Here is the rotor housing of a small outrunner motor, which spins at 30,000 rpm round a fixed stator and passes 0.21 N m to its shaft. All heights are from the mounting face.

Inside it: a stator 22 mm across up to 13.7, its windings up to 15.2 within 10 mm radius, and a bearing tube up to 15.5. Leads leave underneath, up to 4.2 high. The bell carries a steel ring, 27.05 mm outside and 8 mm high, lined with fourteen magnets. Each is an arc of 20°, 8 mm long, from 11.15 to 12.13 mm radius. The magnets must be evenly spaced and end at 14.2. The shaft has a 5.03 mm seat from 16.7 to 19.5, over a 5.6 mm collar. A propeller clamps on top at 19.5.

The windings need cooling air. Output is 8,000 a year, and every gram slows the throttle response.

Light and strong at speed means 7075-T6 aluminium. The ring's seat and the shaft's bore are turned in one chucking, so they run true to each other; the openings are milled afterwards.

The skirt starts at 5.5 mm, clear of the leads, and is 28.6 mm across. That leaves 0.8 mm round the 27 mm ring seat. The 0.05 mm press stretches it by at most 0.05 / 27 × 71,000 = 131 MPa, far below yield.

Above the ring, fourteen shallow pockets take the last 0.7 mm of each magnet. They are 0.3° wider than the magnet at each side, so they set the spacing without a jig, and a ledge stops every magnet at 14.2 mm. The teeth between them start at 11.4 mm radius, 0.4 mm off the stator.

Twelve windows in the crown let air through. Between them stand six spokes of 1.3 mm and six of 0.8 mm, about 1.6 mm deep. The hub is 2.8 mm high, to match the shaft's seat.

CAD program (build123d, mm):

```python
"""Motor bell."""

import math
from build123d import *

POLES = 14
MAGNET_ARC = 20
RING_D = 27
RING_H = 8
BELL_D, BELL_Z, SEAT_Z, HUB_Z, SEAT_D = 28.6, 5.5, 19.5, 16.7, 11.6
BELL_TOP = [(BELL_D / 2, 15), (13.2, 16.2), (6.2, 18.6), (SEAT_D / 2, SEAT_Z)]
COMB_R, COMB_Z, COMB_H, COMB_PLAY = 11.4, BELL_Z + RING_H, 0.7, 0.3  # teeth in the bell set the magnets' pitch, to that many degrees
LEDGE_Z = 15
BELL_CEILING = [(COMB_R, 15.2), (7, HUB_Z)]
SPOKES, BROAD_SPOKE, THIN_SPOKE, WINDOW_IN, WINDOW_OUT, WINDOW_R = 6, 1.3, 0.8, 6.4, 12.8, 0.8
SHAFT_D = 5


def lengthwise(half):
    """All corners of an outline that is symmetric about the x axis."""
    return [*half, *[(x, -y, r) for x, y, r in reversed(half) if y]]


def anticlockwise(corners):
    return corners if sum(a[0] * b[1] - a[1] * b[0] for a, b in zip(corners, corners[1:] + corners[:1])) > 0 else corners[::-1]


def legs(corners):
    """Each corner, the directions to its neighbours, half the angle between them, and its radius."""
    points = [Vector(x, y) for x, y, _ in corners]
    for k, corner in enumerate(points):
        back, ahead = ((points[(k + step) % len(points)] - corner).normalized() for step in (-1, 1))
        yield corner, back, ahead, math.radians(back.get_angle(ahead)) / 2, corners[k][2]


def outline(corners, plane=Plane.XY):
    """A flat face through corners (x, y, radius), each rounded by its radius."""
    bends = [(corner + back * (radius / math.tan(half)), corner + (back + ahead).normalized() * (radius / math.sin(half) - radius), corner + ahead * (radius / math.tan(half)))
             for corner, back, ahead, half, radius in legs(anticlockwise(corners))]
    edges = []
    for (start, middle, end), following in zip(bends, bends[1:] + bends[:1]):
        if (end - start).length > 1e-6:
            edges.append(Edge.make_three_point_arc(start, middle, end))
        edges.append(Edge.make_line(end, following[0]))
    return plane.from_local_coords(Face(Wire(edges)))


def section(points):
    """The half section (r, z) of a round piece."""
    return outline([(r, z, 0) for r, z in points], Plane.XZ)


def polar(radius, angle):
    return radius * math.cos(math.radians(angle)), radius * math.sin(math.radians(angle))


def bell_windows():
    """The openings on both sides of the broad spoke that lies along +x."""
    pitch = 180 / SPOKES
    corners = [(*polar(r, spoke + way * math.degrees(math.asin(width / 2 / r))), WINDOW_R) for r, spoke, way, width in
               ((WINDOW_IN, 0, 1, BROAD_SPOKE), (WINDOW_OUT, 0, 1, BROAD_SPOKE), (WINDOW_OUT, pitch, -1, THIN_SPOKE), (WINDOW_IN, pitch, -1, THIN_SPOKE))]
    return corners, [(x, -y, r) for x, y, r in corners]


def bell_hollow():
    """(r, z) from the skirt's mouth: the flux ring's seat, its shoulder, and the ceiling."""
    return [(RING_D / 2 + 0.2, BELL_Z), (RING_D / 2, BELL_Z + 0.2), (RING_D / 2, COMB_Z), (COMB_R, COMB_Z), *BELL_CEILING]


def magnet_pocket():
    """Takes the end of the magnet that lies on +x; the teeth stand between fourteen of these."""
    slope = math.tan(math.radians(MAGNET_ARC / 2 + COMB_PLAY))
    return lengthwise([(x, x * slope, 1.05) for x in (COMB_R - 2, RING_D / 2 - 0.15)])


with BuildPart() as bell:
    revolve(section([*bell_hollow(), (0, HUB_Z), (0, SEAT_Z), *BELL_TOP[::-1], (BELL_D / 2, BELL_Z)]), Axis.Z)
    Hole(SHAFT_D / 2)
    with BuildSketch(Plane.XY.offset(COMB_Z)), PolarLocations(0, POLES):
        add(outline(magnet_pocket()))
    extrude(amount=COMB_H, mode=Mode.SUBTRACT)
    with BuildSketch(Plane.XY.offset(LEDGE_Z)), PolarLocations(0, SPOKES):
        add([outline(window) for window in bell_windows()])
    extrude(amount=SEAT_Z, mode=Mode.SUBTRACT)

result = bell.part
```
